When a vacuum pump stops, its inlet must shut so that no air or oil runs back into the chamber. This part is the moving closure. Heights are from its lower end, with the inlet shut.

- Piston, below: a 10 mm socket, 2.5 mm deep, takes the lower end. An M5 screw comes up through it to 9 mm. Oil pulls the piston down with up to 157 N; a spring lifts it with 58 N or more.
- Guide: bare aluminium, with a 10 mm bore from 4 to 20.5 mm. Oil below it must not pass into the vacuum above.
- Seat: a flat ring at 49 mm, facing down, round a 20 mm throat.
- Travel: 6 mm down to open.
- Assembly: a cage with a 25 mm bore is lowered over the upper end.
- Medium: air, water vapour and mineral oil, up to 90 °C.
- Yearly need: 4,000.

A poppet closes upwards against the seat, so air behind it presses it tighter when the chamber is under vacuum. At a ring diameter of 21 mm, 1 bar adds about 35 N to the spring.

All its shapes are round, so it is turned from 6061-T6. The stem is 9.92 mm thick, 0.08 mm less than its bore. Bare aluminium would gall in an aluminium guide, so it is hard-anodised.

An O-ring of 2 mm cord lies in a groove 15 to 17.7 mm up. Over the 6 mm travel it stays within the guide's straight bore. The groove leaves 6.8 mm of stem, or 36 mm². Even the full 157 N gives only 4.3 N/mm² there.

The head is 24 mm across and passes the 25 mm cage. It carries an 18 x 3 mm O-ring, whose top stands at 49.4 mm, so the seat squeezes it by 0.4 mm. A lip of 19.5 mm keeps the ring on and enters the throat.

The M5 thread is 10.5 mm deep, enough for the screw.

The model, in CadQuery:

```python
"""Inlet valve."""

import cadquery as cq

PITCH = {3: 0.5, 4: 0.7, 5: 0.8, 6: 1, 8: 1.25, 10: 1, 12: 1.75, 16: 1.5, 27: 1.5}  # M10, M16 and M27 are fine
GROOVE_W = 3.3
NECK_D = 10
NECK_GROOVE_W = 2.7
NECK_GROOVE = 15
HEAD_GROOVE = 46.4


def turned(profile):
    """A profile of (diameter, z), revolved."""
    return (
        cq.Workplane("XZ")
        .polyline([(d / 2, z) for d, z in profile])
        .close()
        .revolve(360, (0, 0, 0), (0, 1, 0))
    )


def tap_drill(size):
    return round(size - PITCH[size] + 0.01, 1)


def tapped(size, depth):
    """A blind thread, drilled three pitches deeper."""
    thread = cq.Workplane("XY").circle(size / 2).extrude(depth)
    drill = cq.Workplane("XY").circle(tap_drill(size) / 2).extrude(depth + 3 * PITCH[size])
    return thread.union(drill)


def groove(d, root, z, width=GROOVE_W):
    return [(d, z), (root, z), (root, z + width), (d, z + width)]


STEM_D = NECK_D - 0.08
VALVE_STEM = [(STEM_D - 0.8, 0), (STEM_D, 0.7), *groove(STEM_D, 6.8, NECK_GROOVE, NECK_GROOVE_W),
              (STEM_D, HEAD_GROOVE - 8), (24, HEAD_GROOVE - 2), (24, HEAD_GROOVE)]
VALVE_HEAD = [VALVE_STEM[-1], (18, HEAD_GROOVE), (18, HEAD_GROOVE + 3), (19.5, HEAD_GROOVE + 3), (19.5, HEAD_GROOVE + 4)]

result = turned([(0, 0), *VALVE_STEM, *VALVE_HEAD[1:], (0, VALVE_HEAD[-1][1])]).cut(tapped(5, 10.5))
```
